This case holds a right-angle bevel stage inside a robot's hollow drive wheel. Datum: where wheel axle (z, outward) and motor axis (x) cross.

- Gear: needs a 68 mm bore, open at z = 20 for a cover on four M3 screws, 78 mm circle.
- Wheel shaft: bearing 15 x 32 x 9 from z = -16 to -25, then a 20 x 26 x 4 seal.
- Pinion: bearings 12 x 24 x 6 from x = 34 and 10 x 26 x 8 from x = 88; the second takes thrust.
- Motor block: flat joint at x = 119, closed with flange sealant, 36 mm centring bore, four M4 screws at y = ±20, z = 17 and y = ±18.5, z = -18.5. A 25 mm coupling to the pinion turns inside, from x = 97.6.
- Frame: z = ±14, rails 48 mm apart, M4 holes at x = 102 and 113, y = ±29.
- Wheel rims: 65.5 mm inside radius, 30 mm gap between them; hubs begin at z = ±31.

Peak wheel torque is 16 N m. Grease inside, mud outside. 120 a year.

Three bores must stay in line or square to each other, so I mill the case from one 6061 block. That keeps the gear mesh independent of the joint to the motor block.

The round body has a 37 mm radius, a 3 mm wall round the gear, with four small lobes for the cover's screws. On the inner side a boss for bearing and seal ends at z = -30, 1 mm clear of the hub.

A neck leads out between the wheel's rims. It is 28 mm thick in their 30 mm gap and leaves 2 mm over the 24 mm pinion bore. That bore runs straight to x = 88, so the front bearing can float. The rear one lies between a shoulder and a circlip.

The flange is 47.8 mm wide and fits between the rails with 0.1 mm a side. Threaded ears lie on the rails. The 16 N m reaches them as a couple, whatever their distance from the axle: across screws 58 mm apart it is 276 N a side, if the motor block takes none. The ground's load on the wheel adds to it, with a lever of about 107 mm. A 3 mm spigot centres the motor block.

The part in CadQuery (millimetres):

```python
"""Gear case."""

from math import cos, radians, sin
import cadquery as cq

ROAD_CLIP = 27.2
CLIP_GROOVE = 1.3
FRAME_HALF = 14
RAIL_IN = 24
RAIL_SCREW = 29
CASE_SCREWS = (102, 113)
CASE_R, CASE_BORE, CASE_TOP, CASE_FLOOR, CASE_BOTTOM = 37, 68, 20, -13, -16.5
COVER_CIRCLE = 78
COVER_THREAD = 7
LOBE_R = 4.5
SHAFT_BEARING = (15, 32, 9)
SHAFT_SEAT = 16
SEAL = (20, 26, 4)
BOSS_END = 30
CASE_BOSS_R = 19
NECK_FROM, NECK_TO, NECK_HALF, CASE_FLANGE, CASE_END, EAR_HALF, EAR_TOP, EAR_THREAD = 44, 78, 16, 92, 119, 41, 26, 8.2
TAIL_SEAT = 88
COUPLING_ROOM = 100
NOSE_BEARING, TAIL_BEARING = (12, 24, 6), (10, 26, 8)
BLOCK_HALF = RAIL_IN - 0.1
BLOCK_TOP = 24
SPIGOT = (36, 3)
TIE_SCREWS = [(side * y, z) for side in (-1, 1) for y, z in ((20, 17), (18.5, -18.5))]
TIE_THREAD = 11.5
GEARHEAD_PILOT = 28
THREAD_PITCH = {3: 0.5, 4: 0.7, 5: 0.8, 6: 1, 8: 1.25}
LEAD_IN = 0.5
SEAT_FIT = 0.01
SIDES = (-1, 1)


def round_piece(plane, outside):
    """A round piece about the plane's local y axis: its outside as (diameter, height), with the height rising."""
    points = [(d / 2, z) for d, z in outside]
    points += [(0, outside[-1][1]), (0, outside[0][1])]
    return cq.Workplane(plane).polyline(points).close().revolve(360, (0, 0), (0, 1))


def steps(start, *lengths):
    """A stepped outline from z = start: (diameter, z at which it ends)."""
    starts = [start, *(z for _, z in lengths)]
    return [(d, at) for (d, z), before in zip(lengths, starts) for at in (before, z)]


def circle_of(diameter, count, start=0):
    return [(diameter / 2 * cos(radians(start + 360 * k / count)), diameter / 2 * sin(radians(start + 360 * k / count))) for k in range(count)]


def drilled_depth(d, thread):
    return thread + 1.6 * THREAD_PITCH[d]


def tapped(d, thread):
    """A blind tapped hole down from z = 0, with its core hole and the drill's point."""
    core, end = d - THREAD_PITCH[d], -drilled_depth(d, thread)
    return round_piece("XZ", [(0.01, end - 0.3 * core), (core, end), (core, -thread), (d, -thread), (d, 0)]).val()


def holes(workplane, points, cutter):
    """The cutter at each of the points on the workplane."""
    return workplane.pushPoints(points).eachpoint(lambda loc: cutter.moved(loc), True)


COVER_SCREWS = circle_of(COVER_CIRCLE, 4, 45)
EAR_SCREWS = [(along, side * RAIL_SCREW) for along in CASE_SCREWS for side in SIDES]
SPIGOT_D, SPIGOT_END, CLIP_AT = SPIGOT[0] - 0.04, CASE_END + SPIGOT[1], TAIL_SEAT + TAIL_BEARING[2]
SHAFT_SEAT_D = SHAFT_BEARING[1] - SEAT_FIT


def case_flange(half):
    """The case's end seen along the axle. At the block's width it lies between the frame's rails, at the ears' width on them."""
    return (
        cq.Sketch()
        .push([((CASE_FLANGE + CASE_END) / 2, 0)])
        .rect(CASE_END - CASE_FLANGE, 2 * half)
        .reset()
        .vertices("<X")
        .fillet(2)
        .reset()
    )


def case_outline():
    """The case seen along the axle: its round body with four lobes, the neck and the flange."""
    return (
        cq.Sketch()
        .circle(CASE_R)
        .push(COVER_SCREWS)
        .circle(LOBE_R)
        .reset()
        .push([((CASE_FLANGE + 1) / 2, 0)])
        .rect(CASE_FLANGE + 1, 2 * NECK_HALF)
        .reset()
        .face(case_flange(BLOCK_HALF))
        .clean()
        # the lobes and the neck meet the round body on its circle
        .vertices()
        .filter(lambda v: abs(v.Center().Length - CASE_R) < 0.01)
        .fillet(6.2)
        .reset()
        # the neck meets the flange
        .vertices(cq.selectors.BoxSelector((CASE_FLANGE - 0.1, -NECK_HALF - 0.1, -1), (CASE_FLANGE + 0.1, NECK_HALF + 0.1, 1)))
        .fillet(5.2)
        .reset()
    )


def make_gear_case():
    seat_end = SHAFT_SEAT + SHAFT_BEARING[2]
    case = cq.Workplane("XY", origin=(0, 0, CASE_BOTTOM)).placeSketch(case_outline()).extrude(CASE_TOP - CASE_BOTTOM)
    case = case.union(cq.Workplane("XY", origin=(0, 0, -BLOCK_TOP)).placeSketch(case_flange(BLOCK_HALF)).extrude(CASE_BOTTOM + BLOCK_TOP))
    case = case.union(cq.Workplane("XY", origin=(0, 0, FRAME_HALF)).placeSketch(case_flange(EAR_HALF)).extrude(EAR_TOP - FRAME_HALF))

    # the spigot centres the motor block
    spigot = cq.Workplane("YZ", origin=(CASE_END, 0, 0)).circle(SPIGOT_D / 2).extrude(SPIGOT[1]).faces(">X").edges().chamfer(LEAD_IN)
    case = case.union(spigot)

    for face in SIDES:  # the neck passes between the wheel's rims
        room = cq.Workplane("XY").box(NECK_TO - NECK_FROM, 2 * EAR_HALF, 20)
        case = case.cut(room.translate(((NECK_FROM + NECK_TO) / 2, 0, face * (FRAME_HALF + 10))))

    case = case.union(cq.Workplane("XY", origin=(0, 0, -BOSS_END)).circle(CASE_BOSS_R).extrude(BOSS_END + CASE_BOTTOM))

    bore = steps(-BOSS_END, (SEAL[1], -seat_end), (SHAFT_SEAT_D, CASE_FLOOR), (CASE_BORE, CASE_TOP - 0.6))
    case = case.cut(round_piece("XZ", [*bore, (CASE_BORE + 1.2, CASE_TOP)]))
    bore = steps(20, (NOSE_BEARING[1], TAIL_SEAT), (TAIL_BEARING[1], CLIP_AT), (ROAD_CLIP, CLIP_AT + CLIP_GROOVE), (TAIL_BEARING[1], COUPLING_ROOM), (GEARHEAD_PILOT, SPIGOT_END))
    case = case.cut(round_piece("ZX", bore))

    top = cq.Workplane("XY", origin=(0, 0, CASE_TOP))
    ears = cq.Workplane(cq.Plane(origin=(0, 0, FRAME_HALF), xDir=(1, 0, 0), normal=(0, 0, -1)))
    joint = cq.Workplane("YZ", origin=(CASE_END, 0, 0))
    case = case.cut(holes(top, COVER_SCREWS, tapped(3, COVER_THREAD)))
    case = case.cut(holes(ears, EAR_SCREWS, tapped(4, EAR_THREAD)))
    case = case.cut(holes(joint, TIE_SCREWS, tapped(4, TIE_THREAD)))
    return case


result = make_gear_case()
```
